Five times a year we need a piston rod for a small air damper that works in splashing fresh water, without grease.

It joins two fittings whose facing ends are 73 mm apart. The upper one has a socket 5 mm across and 2 mm deep, the lower one the same bore 2.5 mm deep. The rod must bottom in both. An M3 screw comes through each fitting on the axis and projects past the socket's floor by 5.6 mm at the top and 6.5 mm at the bottom.

In between, the rod slides through a PTFE bearing with a 5 mm bore. In the worst case the line pulls 20 N at 20° to the axis, at a point 11.5 mm below the lower fitting's upper end. The bearing's middle is then 54.5 mm above that end.

Worst bending is at the bearing: 20 × sin 20° × (11.5 + 54.5) = 450 N mm. A 4.95 mm rod has a section modulus of 11.9 mm³, so it sees 38 MPa, which stainless 316 carries easily. It also stands a week in water without a coating that the bearing could wear off.

Strength would allow a thinner rod, but the ends wouldn't: round an M3 thread, 4.95 mm leaves a wall of just under 1 mm. That diameter also runs with 0.05 mm of play in the bearing.

The length is 73 + 2 + 2.5 = 77.5 mm. Both ends are faced and tapped 7.5 mm deep, which covers the longer screw, so the rod can't be fitted the wrong way round. Small chamfers lead it into its sockets. It is ground last, for a smooth face on the PTFE, and then passivated.

CAD program (build123d, mm):

```python
"""Rod. Both ends are alike: each seats in a socket, and a screw draws it home.
Its origin is the middle of its lower end, 2.5 mm below the lower fitting's upper end, and z points up."""

from build123d import *

ON_TOP = (Align.CENTER, Align.CENTER, Align.MIN)
M3 = 3
M3_CORE = 2.5
SMALL_LEAD_IN = 0.3
COLUMN_FOOT_Z = -10.5
CLIP_T = 1.2
CLIP_MARGIN = 2.1
GUIDE_BORE = 5
GUIDE_HEIGHT = 13
GUIDE_NOSE = 6
CLIP_Z = COLUMN_FOOT_Z + CLIP_MARGIN
GUIDE_Z = CLIP_Z + CLIP_T
STROKE = 50  # the rod's travel through its bearing
DRAWN_OUT = 18
ROD_D = GUIDE_BORE - 0.05  # ground from cold-drawn bar
ROD_TAP_DEPTH, ROD_CORE_DEPTH = 7.5, 9.5
GUARD_SOCKET = 2
BUMPER_T = 2
SLEEVE_SOCKET = 2.5
SLEEVE_Z = GUIDE_Z - GUIDE_NOSE - BUMPER_T - DRAWN_OUT
GUARD_Z = GUIDE_Z + GUIDE_HEIGHT + BUMPER_T + STROKE - DRAWN_OUT
ROD_Z = SLEEVE_Z - SLEEVE_SOCKET
ROD_LENGTH = GUARD_Z + GUARD_SOCKET - ROD_Z
FLIP = Rot(180, 0, 0)

with BuildPart() as rod:
    Cylinder(ROD_D / 2, ROD_LENGTH, align=ON_TOP)
    chamfer(rod.edges().filter_by(GeomType.CIRCLE), SMALL_LEAD_IN)
    with Locations(Pos(0, 0, ROD_LENGTH), FLIP):
        Hole(M3 / 2, ROD_TAP_DEPTH)
        Hole(M3_CORE / 2, ROD_CORE_DEPTH)

result = rod.part
```
